The sealed motor box of a pool robot is closed from below by this part, which also carries the electronics. Take the box's flange face as datum, with its centre as origin. The flange is 334 x 104 mm. Its eighteen bosses for 3.5 x 16 mm screws stand at 0, ±49, ±98 and ±147 by ±47, and at ±163 by ±22. The seal is an O-ring of 3 mm cord and 240 mm bore, laid as a rectangle of 314 x 80 mm. A 94 x 62 mm board sits 6 mm above datum, centred at x = 83, with 2.9 mm screws at ±42 by ±26 from its centre. Two motor plates, 2 mm thick, end level with the datum at x = ±133; each rests on a rubber pad 10 mm across, 3 mm thick and squeezed by 0.7. A drying sachet, 55 x 35 x 6 mm, needs a place. Water presses with 0.3 bar from outside, a leak test with 0.34 bar from inside. There is 49 mm of room below. Yearly need: 10,000.

The leak test is the hard case: 0.034 MPa on 314 x 80 mm pushes the lid off with 854 N, or 47 N for each of the eighteen screws. Glass-filled PP gives the stiffness, and moulding brings all the seats with it.

The plate is 3 mm thick and lies 2.3 mm below datum, which is just the squeezed height of the pads. Two low walls on it form a groove 3.9 mm wide and 2.3 mm deep, which squeezes the cord by 23%. Round posts at the screws meet the flange and stop the squeeze there.

Ribs below, 7 mm deep and mostly 49 mm apart, make the plate about four times as stiff across. In the leak test, with the lid held at screws 94 mm apart, their tips see about 30 MPa. Gaps in them let trapped air out. Inside stand four posts for the board, rings for the pads, grooves for the motor plates and a shallow pocket that grips the sachet.

The part in CadQuery (millimetres):

```python
"""Box lid. The flange face of the box, the brief's datum, lies at z = 72 here; z points up into the box."""

import math
import cadquery as cq

STRONG_WALL = 3
DRAFT = 0.6  # degrees, on bosses, ribs and bores
PILOT = {2.9: 2.3, 3.5: 2.8, 4.2: 3.4}  # moulded holes for thread-forming screws
CLEAR = {2.9: 3.2, 3: 3.4, 3.5: 3.9, 4: 4.5, 4.2: 4.6, 6: 6.4}
BOSS_D = 7.5
SLIDE_PLAY = 0.15
BOX_X = 156
BOX_Y = 39
BOX_Z = 72
FLANGE_X = 167
FLANGE_Y = 52
LID_RIBS = [k * 49 for k in range(-3, 4)]
LID_SIDE_SCREWS = [(x, s * (BOX_Y + 8)) for x in LID_RIBS for s in (-1, 1)]
LID_END_SCREWS = [(i * (BOX_X + 7), j * 22) for i in (-1, 1) for j in (-1, 1)]
LID_SCREWS = LID_SIDE_SCREWS + LID_END_SCREWS
GROOVE_DEPTH = 2.3
GROOVE_W = 3.9
LID_TOP = BOX_Z - GROOVE_DEPTH
PLATE_T = 2
GEAR_FACE_X = 132
PLATE_PAD_D = 10
BOARD_X = 83
BOARD_Z = 78
SACHET_L, SACHET_W, SACHET_T, SACHET_R, SACHET_GRIP = 55, 35, 6, 2.5, 0.2
BOARD_HOLES = [(BOARD_X + i * 42, j * 26) for i in (-1, 1) for j in (-1, 1)]
UP, DOWN = cq.Vector(0, 0, 1), cq.Vector(0, 0, -1)


def slope(angle):
    return math.tan(math.radians(angle))


def place(shape, points, z):
    """Copies of a shape at the points, at height z."""
    return (
        cq.Workplane("XY", origin=(0, 0, z))
        .pushPoints(points)
        .eachpoint(lambda loc: shape.moved(loc), True)
    )


def pegs(points, z, way, d, length, draft=0):
    """Round bosses or core pins: d across where they start, and narrower along their way."""
    origin = cq.Vector(0, 0, 0)
    if draft:
        peg = cq.Solid.makeCone(d / 2, d / 2 - length * slope(draft), length, origin, way)
    else:
        peg = cq.Solid.makeCylinder(d / 2, length, origin, way)
    return place(peg, points, z)


def rim(length, width, r):
    """A rectangle with round corners, about the origin."""
    sketch = cq.Sketch().rect(length, width)
    return sketch.vertices().fillet(r) if r else sketch


def pads(points, z, way, length, width, r, height, draft):
    """Drafted blocks, ribs or pockets: length by width where they start, and narrower along their way."""
    less = height * slope(draft)
    start = rim(length, width, r)
    end = rim(length - 2 * less, width - 2 * less, r and r - less)
    block = (
        cq.Workplane(cq.Plane((0, 0, 0), (1, 0, 0), way))
        .placeSketch(start, end.moved(cq.Location(cq.Vector(0, 0, height))))
        .loft(ruled=True)
    )
    return place(block.val(), points, z)


def gasket_pad(out, draft):
    """A block within the gasket's centre line, moved out by so much."""
    length, width, r = 2 * (BOX_X + 1 + out), 2 * (BOX_Y + 1 + out), 10.5 + out
    return pads([(0, 0)], LID_TOP, UP, length, width, r, GROOVE_DEPTH, draft)


under = LID_TOP - STRONG_WALL

# Plate, with the gasket groove between two walls
lid = (
    pads([(0, 0)], LID_TOP, DOWN, 2 * FLANGE_X, 2 * FLANGE_Y, 8, STRONG_WALL, 1)
    .union(gasket_pad(GROOVE_W / 2 + 2, 2))
    .cut(gasket_pad(GROOVE_W / 2, -2))
    .union(gasket_pad(-GROOVE_W / 2, 2))
    .cut(gasket_pad(-GROOVE_W / 2 - 2, -2))
)

# Bosses for the lid's screws and the board's
lid = lid.union(pegs(LID_SCREWS, LID_TOP, UP, BOSS_D, GROOVE_DEPTH, 2))
lid = lid.union(pegs(BOARD_HOLES, BOARD_Z, DOWN, 6, BOARD_Z - LID_TOP, -1))

# Seats for the pads under the gear plates, and grooves for the plates beside them
plate_x = GEAR_FACE_X + PLATE_T / 2
seats = [(-plate_x, 0), (plate_x, 0)]
lid = lid.union(pegs(seats, LID_TOP, UP, PLATE_PAD_D + 3, 1.5, 2))
lid = lid.cut(pegs(seats, LID_TOP, UP, PLATE_PAD_D - 0.1, 1.5))
ribs = [
    (side * (plate_x + i * (PLATE_T + SLIDE_PLAY + 2) / 2), j * 16)
    for side in (-1, 1)
    for i in (-1, 1)
    for j in (-1, 1)
]
lid = lid.union(pads(ribs, LID_TOP, UP, 2, 16, 0, 6.5, 2))


# Pocket for the desiccant
def pocket(out, draft):
    return pads(
        [(-BOARD_X, 0)], LID_TOP, UP, SACHET_L + 2 * out, SACHET_W + 2 * out, SACHET_R + out, SACHET_T, draft
    )


lid = lid.union(pocket(2, DRAFT)).cut(pocket(-SACHET_GRIP / 2, -DRAFT))

# Ribs against the pressure of 3 m of water
cross_ribs = [(x, 0) for x in (1 - BOX_X, *LID_RIBS[1:-1], BOX_X - 1)]
long_ribs = [(0, y) for y in (-BOX_Y + 0.5, BOX_Y - 0.5)]
lid = lid.union(pads(cross_ribs, under, DOWN, 2, 2 * BOX_Y, 0, 7, 1))
lid = lid.union(pads(long_ribs, under, DOWN, 2 * BOX_X, 2, 0, 7, 1))

# Gaps let the air out from between them
gaps = [(s * (x + 10), s * BOX_Y) for x in LID_RIBS[:-1] for s in (-1, 1)]
lid = lid.cut(pads(gaps, under, DOWN, 3, 6, 0, 7, -1))

# Screw holes
lid = lid.cut(pegs(LID_SCREWS, under, UP, CLEAR[3.5], 6))
lid = lid.cut(pegs(BOARD_HOLES, BOARD_Z, DOWN, PILOT[2.9], 8.8))

result = lid
```
